The left post of a robot's camera mast needs a foot. The post stands just outside a deck rail, so the foot must bridge rail and deck.

Datum: deck centre at the rail's top; x forward, y left, z up, in mm.

- Rail: y 100 to 130, with M6 slot nuts along y = 115. The deck lies at z = −15.
- Post: 45 square at (−212, 152), its end at z = 10, with an M8 thread up its middle.
- Two corner brackets, 40 wide, brace the post. One runs forward from its front face, 60 long, with an M6 screw 42 out. One runs toward the rail from its inner face, 45 long, with an M6 screw 25 out.
- A control box fills x > −169, y < 129.

Load: 27 N m at the post's foot in any direction, and 30 N down. The post is joined before the foot goes on the rail. 40 a year.

The foot has two levels, 15 mm apart, and threads for the brackets, so it is milled from a block of aluminium 6061-T6. Over the rail it is 10 mm thick; beyond y = 131 it is 25 mm thick and rests on the deck.

The plan follows the brackets. It reaches in to y = 84 to support the inner one, and a nose runs forward to x = −128 under the front one. The nose starts at y = 131, 2 mm clear of the control box.

The M8 screw comes from below, its head in a 15 mm deep counterbore, with 10 mm of metal above. Two M6 screws at x −255 and −181 hold the rail; their heads are sunk 6 mm, and 4 mm remains under them.

When the mast is pushed inward, the foot tips on the rail's inner edge, only 15 mm from these screws: 27 N m / 15 mm / 2 = 0.9 kN each. That is the hardest case, and an M6 bears it.

The model, in build123d:

```python
"""Left post shoe. Bridges from the rail down to the deck, and carries a post; z = 0 is the rail's top."""

import math
from build123d import *

RAIL_W = 30
RAIL_H = 15
RAIL_Y = 115
POST = 45
POST_X = -212
POST_Y = 152
SHOE_T, SHOE_X, SHOE_NOSE, SHOE_Y, SHOE_SCREWS_X = 10, (-266, -172), -128, (84, 178), (-255, -181)
FLANGE_T = 4
GUSSET = (45, 25, 45, 25)
FOOT_GUSSET = (60, 42, 60, 42)
CLEAR = {3: 3.4, 4: 4.5, 5: 5.5, 6: 6.6, 8: 9, 10: 11}
COUNTERBORE = {3: 6.5, 4: 8, 5: 10, 6: 11, 8: 15}
X, Y, Z = Vector(1, 0, 0), Vector(0, 1, 0), Vector(0, 0, 1)


def facing(at, way, x=None):
    """A place at a point, with its z axis along way."""
    way = Vector(way)
    return Plane(at, x or (Y if abs(way.normalized().X) > 0.9 else X - way * (way.X / way.dot(way))), way).location


def outline(corners):
    """A face through (x, y) or (x, y, radius) corners."""
    edges, ends = [], []
    for before, corner, after in zip([corners[-1], *corners], corners, [*corners[1:], corners[0]]):
        here, radius = Vector(corner[:2]), corner[2] if len(corner) > 2 else 0
        a, b = ((Vector(p[:2]) - here).normalized() for p in (before, after))
        half = math.radians(a.get_angle(b)) / 2
        ends.append((here + a * (radius / math.tan(half)), here + b * (radius / math.tan(half)), here + (a + b).normalized() * (radius / math.sin(half) - radius)) if radius else (here, here, None))
    for (start, end, middle), following in zip(ends, [*ends[1:], ends[0]]):
        if middle is not None:
            edges.append(Edge.make_three_point_arc(start, middle, end))
        if (following[0] - end).length > 1e-6:
            edges.append(Edge.make_line(end, following[0]))
    face = Face(Wire(edges))
    return face if face.normal_at().Z > 0 else -face


def block(x0, x1, y0, y1, z0, z1):
    return Solid.make_box(x1 - x0, y1 - y0, z1 - z0, Plane((x0, y0, z0)))


def spun(face):
    """A face drawn in (r, z), turned about z."""
    return Solid.revolve(Plane.XZ * face, 360, Axis.Z)


def pad(face, start, end, plane=Plane.XY, mode=Mode.ADD):
    """Extrudes a face between two heights over a plane."""
    extrude(plane.offset(start) * face, end - start, dir=plane.z_dir, mode=mode)


def sink(points, way, profile):
    """Sinks a hole of (r, depth) corners at each point, along way."""
    tool = spun(outline([(0, 0), *profile, *([(0, profile[-1][1])] if profile[-1][0] else [])]))
    add([tool.moved(facing(p, way)) for p in points], mode=Mode.SUBTRACT)


def drill(points, way, d, depth):
    sink(points, way, [(d / 2, 0), (d / 2, depth)])


def counterbore(points, way, size, head, depth):
    sink(points, way, [(COUNTERBORE[size] / 2, 0), (COUNTERBORE[size] / 2, head), (CLEAR[size] / 2, head), (CLEAR[size] / 2, depth)])


def at_z(points, z):
    return [(x, y, z) for x, y in points]


def shoe_threads(side):
    return [(POST_X + POST / 2 + FOOT_GUSSET[1], side * POST_Y), (POST_X, side * (POST_Y - POST / 2 - GUSSET[1]))]


side = 1

step = RAIL_Y + RAIL_W / 2 + 1
plan = [(SHOE_X[0], SHOE_Y[0], 6), (SHOE_X[1], SHOE_Y[0], 6), (SHOE_X[1], step, 7), (SHOE_NOSE, step, 3), (SHOE_NOSE, SHOE_Y[1], 6), (POST_X - 32, SHOE_Y[1], 12), (SHOE_X[0], step, 12)]
with BuildPart() as shoe:
    pad(outline([(x, side * y, r) for x, y, r in plan]), -RAIL_H, SHOE_T)
    add(block(-300, 0, -step, step, -RAIL_H, 0), mode=Mode.SUBTRACT)
    counterbore([(x, side * RAIL_Y, SHOE_T) for x in SHOE_SCREWS_X], -Z, 6, SHOE_T - FLANGE_T, SHOE_T)
    counterbore([(POST_X, side * POST_Y, -RAIL_H)], Z, 8, RAIL_H, RAIL_H + SHOE_T)
    drill(at_z(shoe_threads(side), SHOE_T), -Z, 6, RAIL_H + SHOE_T)

result = shoe.part
```
